The driver of a stand-on truck needs a housing for the hand controls, fixed on the flat steel top of the body. Take the centre of its footprint as datum, x forward and y left.

- The steel has M4 threads at (±120, ±249) and a cable opening from x = -125 to 125, y = -180 to 200.
- Four levers: (-15, 4), (-15, -54), (-15, -112), (-15, -170). Key switch: (-85, 150). Horn: (-85, 4). Each needs a 25 mm hole and M4 screws 22 either side in y.
- Stop button: (-15, 62), 42 mm hole. Display: (20, 160), 25 mm hole. Each has M4 screws 30 either side in x.

Bodies hang up to 45 mm below the panel. The envelope is 380 x 540 x 90 high. Expect hand loads, sleeves and indoor dust. We need 300 a year, in a finish that needs no paint.

At 300 a year a vacuum-formed ABS shell suits this: one simple tool, coloured sheet and no paint. Forming leaves about 2.9 mm of wall.

The shell is a single hump with a flat flange, 360 x 520 overall and 70 high. That leaves 67 mm inside, against the 45 that the controls need. The walls lean 12° so that the shell releases from the tool. Plan corners of 45 and a top edge of 14, both measured inside, keep the sheet from thinning sharply and leave nothing on the hump to catch a sleeve. The flange stands 2.9 proud of the steel, where square corners could catch one, so its four corners are rounded to 10 when the shell is trimmed.

The hump is 464 long inside at its foot. After the draft and the edge radius, the flat top still reaches about 206 from the centre, so the outermost lever screw, at 192, sits on flat material. The flange is about 25 wide and takes the four fixing screws. All holes are trimmed and drilled after forming, so a changed control needs no new tool.

CAD program (build123d, mm):

```python
"""Console."""

from build123d import *

SIDES = (-1, 1)  # right, left
UP = (0, 0, 1)
CUT = Mode.SUBTRACT
CLEAR = {3: 3.4, 4: 4.5, 5: 5.5, 6: 6.6, 8: 9, 10: 11, 12: 13.5, 16: 17.5, 20: 22}  # ISO 273 medium
CONSOLE_SIZE = (360, 520, 70)
CONSOLE_SCREWS = [(a * 120, b * 249) for a in SIDES for b in SIDES]
LEVERS, STOP_BUTTON, DISPLAY = [(-15, 4 - 58 * k) for k in range(4)], (-15, 62), (20, 160)  # travel, lift, traverse, rotate
KEY_SWITCH, HORN_BUTTON = (-85, 150), (-85, 4)
CONTROL_SCREWS = [(0, -22), (0, 22)]
BUTTON_SCREWS = [(-30, 0), (30, 0)]


def around(centre, offsets):
    return [(centre[0] + u, centre[1] + v) for u, v in offsets]


def rod(d, length, at=(0, 0, 0), way=UP, mode=Mode.ADD):
    with Locations(Plane(at, z_dir=way)):
        Cylinder(d / 2, length, align=(Align.CENTER, Align.CENTER, Align.MIN), mode=mode)


def bores(d, length, centres, z, way=UP):
    for centre in centres:
        rod(d, length, (*centre, z), way, CUT)


CONSOLE_WALL = 2.9  # what is left of the sheet after forming


def console_tool():
    """The inside of the console: a drafted, rounded hump."""
    length, width, height = CONSOLE_SIZE
    with BuildPart() as hump:
        with BuildSketch():
            RectangleRounded(length - 56, width - 56, 45)
        extrude(amount=height - CONSOLE_WALL, taper=12)
        fillet(hump.faces().sort_by(Axis.Z)[-1].edges(), 14)
    return hump.part


length, width, _ = CONSOLE_SIZE
with BuildPart() as console:
    add(offset(console_tool(), CONSOLE_WALL, mode=Mode.PRIVATE))
    split(bisect_by=Plane.XY)
    with BuildSketch():
        RectangleRounded(length, width, 10)  # square corners could catch a sleeve
    extrude(amount=CONSOLE_WALL)
    add(console_tool(), mode=CUT)
    bores(CLEAR[4], CONSOLE_WALL, CONSOLE_SCREWS, 0)
    top = CONSOLE_SIZE[2] - CONSOLE_WALL
    bores(25, CONSOLE_WALL, LEVERS + [KEY_SWITCH, HORN_BUTTON, DISPLAY], top)
    bores(42, CONSOLE_WALL, [STOP_BUTTON], top)
    bores(CLEAR[4], CONSOLE_WALL, [p for c in LEVERS + [KEY_SWITCH, HORN_BUTTON] for p in around(c, CONTROL_SCREWS)] + around(STOP_BUTTON, BUTTON_SCREWS) + around(DISPLAY, BUTTON_SCREWS), top)

result = console.part
```
